- Lower end of a router's carriage. It ties two posts, two guide shafts and the vertical screw's bearing together.
- Datum: the screw axis in the plate's upper face, y to the rear.
- Posts, 20 x 40 mm, stand on it at x = ±29, centred at y = 46. Each has M6 threads at y = 36 and 56. They must stand square.
- Guide shafts of 12 mm stand at x = ±26, y = 0, tapped M6 at their ends.
- The bearing housing has a 28.9 mm spigot that reaches 12 mm down, and a flange on top, 30 mm wide and 52 mm long in y, with M3 threads at y = ±20. A lock nut follows below.
- The gantry's uprights come to x = +44 and x = -57 at the ends of the stroke. Its rear beam runs behind the plate, with its front face at y = 74.
- A stalled drive pushes or pulls the housing with 1,200 N.
- Make 500 a year.

The shafts must stand parallel to the screw, so their seats and the housing's bore are cut in one set-up. A plate milled from 6061 allows that.

It is 12 mm thick. Each shaft sits 6 mm deep in a 12.03 mm seat, and 6 mm remain under it for the M6 screw from below. The housing's spigot ends flush with the underside.

The 29 mm bore goes right through and leaves 5.5 mm of metal to each shaft seat. When the cutter is pressed down, the screw lifts the housing, and two M3 screws hold it with 600 N each. When the slide is driven upward, the flange bears on the plate.

From y = 26 to the rear edge the top is milled 1 mm lower. The posts' front faces lie against this ledge, which squares them before their screws are tightened. The outline is 78 x 98 mm. The width equals that over both posts and stays inside the uprights. The rear edge, at y = 70, stays 4 mm clear of the rear beam.

The model, in CadQuery:

```python
"""Bottom plate. The origin is on the screw axis in the lower face, 12 mm below the brief's datum."""

import cadquery as cq

SIDES = (-1, 1)
CLEAR = {3: 3.4, 4: 4.5, 5: 5.5, 6: 6.6}  # clearance holes
LEAD_IN = 0.4
REBATE = 1  # the ledge that sets the posts square
SHAFT_SEAT_D = 12.03
BEAM_T, BEAM_W, BEAM_CORE = 20, 40, 10  # the posts' 20 x 40 section, and their threads' distance from its middle
Z_POCKET_D, Z_EAR = 29, 20
CARRIAGE_W = 78
POST_DX = (CARRIAGE_W - BEAM_T) / 2
Z_AHEAD = 46
POST_FRONT = Z_AHEAD - BEAM_W / 2
PLATE_T, PLATE_R, PLATE_FRONT, PLATE_REAR = 12, 4, -28, 70
PLATE_POST_HOLES = [(s * POST_DX, Z_AHEAD + c * BEAM_CORE) for s in SIDES for c in SIDES]
Z_SHAFT_DX, Z_SEAT = 26, 6

shafts = [(s * Z_SHAFT_DX, 0) for s in SIDES]
ears = [(0, s * Z_EAR) for s in SIDES]

rebate = cq.Workplane(origin=(0, POST_FRONT, PLATE_T)).box(
    CARRIAGE_W, PLATE_REAR, 2 * REBATE, centered=(True, False, True)
)

plate = (
    cq.Workplane(origin=(0, PLATE_FRONT, 0))
    .box(CARRIAGE_W, PLATE_REAR - PLATE_FRONT, PLATE_T, centered=(True, False, False))
    .edges("|Z and <Y")
    .fillet(PLATE_R)
    .cut(rebate)
)

# the countersinks are the chamfers at the bores' mouths
result = (
    plate.faces(">Z")
    .workplane(origin=(0, 0, PLATE_T))
    .pushPoints(PLATE_POST_HOLES)
    .hole(CLEAR[6])
    .pushPoints(shafts)
    .cskHole(SHAFT_SEAT_D, SHAFT_SEAT_D + 2 * LEAD_IN, 90, depth=Z_SEAT)
    .pushPoints([(0, 0)])
    .cskHole(Z_POCKET_D, Z_POCKET_D + 2 * LEAD_IN, 90)
    .pushPoints(shafts)
    .hole(CLEAR[6])
    .pushPoints(ears)
    .hole(CLEAR[3])
)
```
